Design the fixed half of a drag stage, which takes gas from the last blade row of a vacuum pump and compresses it down to a ring channel. Heights are from the base's top face.

A smooth skirt, 194 mm in diameter, spins inside it from −17 upward at 28,800 rpm, clockwise from above. Its radius grows up to 0.55 mm, and it can shift 0.25 mm sideways. The last blades, 256 mm across, have their underside at 51.

The base has a 228 mm bore, open below to the channel, and six M6 threads on a 243 mm circle. The housing's bore is 292 mm. On top, at 58.5, lie sheet half discs of 276 mm diameter; the ring above them has a 276.4 mm lip that comes down 2.8 mm past their underside. Keep 1.5 mm below the blades.

Gas is hot, with chlorine. Yearly need: 400.

Gas arrives in a wide ring and must leave through a narrow one, so the part is a funnel above a grooved bore. It's turned from 6061-T6 tube, and the grooves are then milled. Bare, it would miss the need to stand chlorine, which pits aluminium once venting lets moisture in, so it's plated all over with 0.02 mm of high-phosphorus electroless nickel. Sizes here are before plating. The nickel leaves 0.12 mm of the 0.16 mm play at each centring step, and 0.98 mm to the skirt.

The bore is 196 mm, 1 mm off the skirt. Growth and side shift use 0.8 mm of the 0.98 mm that the nickel leaves. Eight right-handed grooves wind through 127° over 59.5 mm, so the clockwise skirt drags gas downward. They shrink from 8 mm deep to 2 mm as the gas gets denser. Each spans 32° of its 45° pitch; the rest is a ridge that resists backflow.

The funnel's rim ends 1.5 mm below the blades. Outside, a 227.84 mm step centres the part in the base, and a 276.24 mm spigot centres the ring above. Six screw heads sit in 11 mm counterbores in the funnel, below the gas surface and well outside the grooves.

The part in FreeCAD (millimetres):

```python
"""Drag stator. The solid's z = 0 is its lower end, 18 mm below the base's top face.

The levels in the code count from the pump's floor, where the base's top face is at HOUSING_Z.
Sizes are before plating: 0.02 mm of high-phosphorus electroless nickel goes on all over.
"""

import FreeCAD as App
import Part
from FreeCAD import Vector
from math import cos, radians, sin

CLEAR = {3: 3.4, 4: 4.5, 5: 5.5, 6: 6.6, 8: 9, 16: 17}
SLIP = 0.16
ORIGIN, UP = Vector(0, 0, 0), Vector(0, 0, 1)


def steps(z, *lengths):
    """Points (r, z) of a stepped face, from z upward: each (diameter, where it ends)."""
    starts = [z] + [top for _, top in lengths]
    return [(d / 2, at) for (d, top), start in zip(lengths, starts) for at in (start, top)]


def circle(pcd, n, start=0):
    return [(pcd / 2 * cos(a), pcd / 2 * sin(a)) for a in (radians(start + 360 * k / n) for k in range(n))]


HOUSING_Z = 163
ROTOR_TOP = 376
ROW_GAP = 1.5
FIRST_H = 22
# Stages: root, blade_h, vane_h
UPPER = (144, 13, 11)
MIDDLE = (170, 9, 7)
LOWER = (194, 6, 5)
STAGES = [UPPER] * 3 + [MIDDLE] * 2 + [LOWER] * 3
CHANNEL_D = 259
RIM_SEAT_D = 276.4
STACK_D = 292
NEST = 3
level = ROTOR_TOP - FIRST_H
for over, under in zip(STAGES, STAGES[1:]):
    STACK_Z = level - ROW_GAP - over[2]
    level = STACK_Z - ROW_GAP - under[1]
ROWS_Z = level
GUTTER_D = 228
SKIRT_Z = 146
DRAG_GAP = 1
DRAG_GROOVES = 8
DRAG_DEPTHS = (2, 8)
DRAG_WIDTH = 32
DRAG_TWIST = 127
FUNNEL_TOP, FUNNEL_H, DRAG_NECK_D = ROWS_Z - ROW_GAP, 8, 210
DRAG_BOLTS, DRAG_SINK_D, DRAG_SINK_H = circle(243, 6), 11, 11.5
DRAG_Z, DRAG_TOP, DRAG_BORE = SKIRT_Z - 1, FUNNEL_TOP - FUNNEL_H, LOWER[0] + 2 * DRAG_GAP
outside = steps(DRAG_Z, (DRAG_NECK_D, HOUSING_Z - 4), (GUTTER_D - SLIP, HOUSING_Z),
                (STACK_D - SLIP, STACK_Z - NEST), (RIM_SEAT_D - SLIP, STACK_Z))
bore = (steps(DRAG_Z, (DRAG_BORE, DRAG_TOP)) + [(DRAG_BORE / 2 + DRAG_DEPTHS[1] + 1, DRAG_TOP)]
        + steps(FUNNEL_TOP, (CHANNEL_D, STACK_Z)))


def section(outside, bore, z):
    """Half section in the XZ plane, with level z at the origin."""
    points = [Vector(r, 0, at - z) for r, at in outside + bore[::-1]]
    return Part.Face(Part.makePolygon(points + points[:1]))


def holes(places, z, d, depth):
    """Cylinders that go down from z."""
    return [Part.makeCylinder(d / 2, depth, Vector(x, y, z - depth)) for x, y in places]


length, floors = DRAG_TOP - DRAG_Z, [DRAG_BORE / 2 + depth for depth in DRAG_DEPTHS]

# Mouth of one groove
mouth_r = floors[1] + 2
start = Vector(mouth_r, 0, 0)
end = Vector(mouth_r * cos(radians(DRAG_WIDTH)), mouth_r * sin(radians(DRAG_WIDTH)), 0)
mouth = Part.Wire([
    Part.makeCircle(mouth_r, ORIGIN, UP, 0, DRAG_WIDTH),
    Part.makeLine(end, end * 0.88),
    Part.makeLine(end * 0.88, start * 0.88),
    Part.makeLine(start * 0.88, start),
])

# Twist the mouth up the axis, then trim it to the sloping groove floor
spine = Part.Wire([Part.makeLine(ORIGIN, Vector(0, 0, length))])
helix = Part.Wire(Part.makeHelix(360 / DRAG_TWIST * length, length, 1).Edges)
sweep = Part.BRepOffsetAPI.MakePipeShell(spine)
sweep.setAuxiliarySpine(helix, True, 0)
sweep.add(mouth)
sweep.build()
sweep.makeSolid()
floor = Part.makeCone(floors[0], floors[1], length).rotated(ORIGIN, UP, -90)
spiral = sweep.shape().common(floor)

part = section(outside, bore, DRAG_Z).revolve(ORIGIN, UP, 360)
part = part.cut([spiral.rotated(ORIGIN, UP, 360 * k / DRAG_GROOVES) for k in range(DRAG_GROOVES)])
part = part.cut(holes(DRAG_BOLTS, FUNNEL_TOP - DRAG_Z, CLEAR[6], FUNNEL_TOP - HOUSING_Z))
part = part.cut(holes(DRAG_BOLTS, FUNNEL_TOP - DRAG_Z, DRAG_SINK_D, DRAG_SINK_H))

result = part.removeSplitter()
Part.show(result)
```
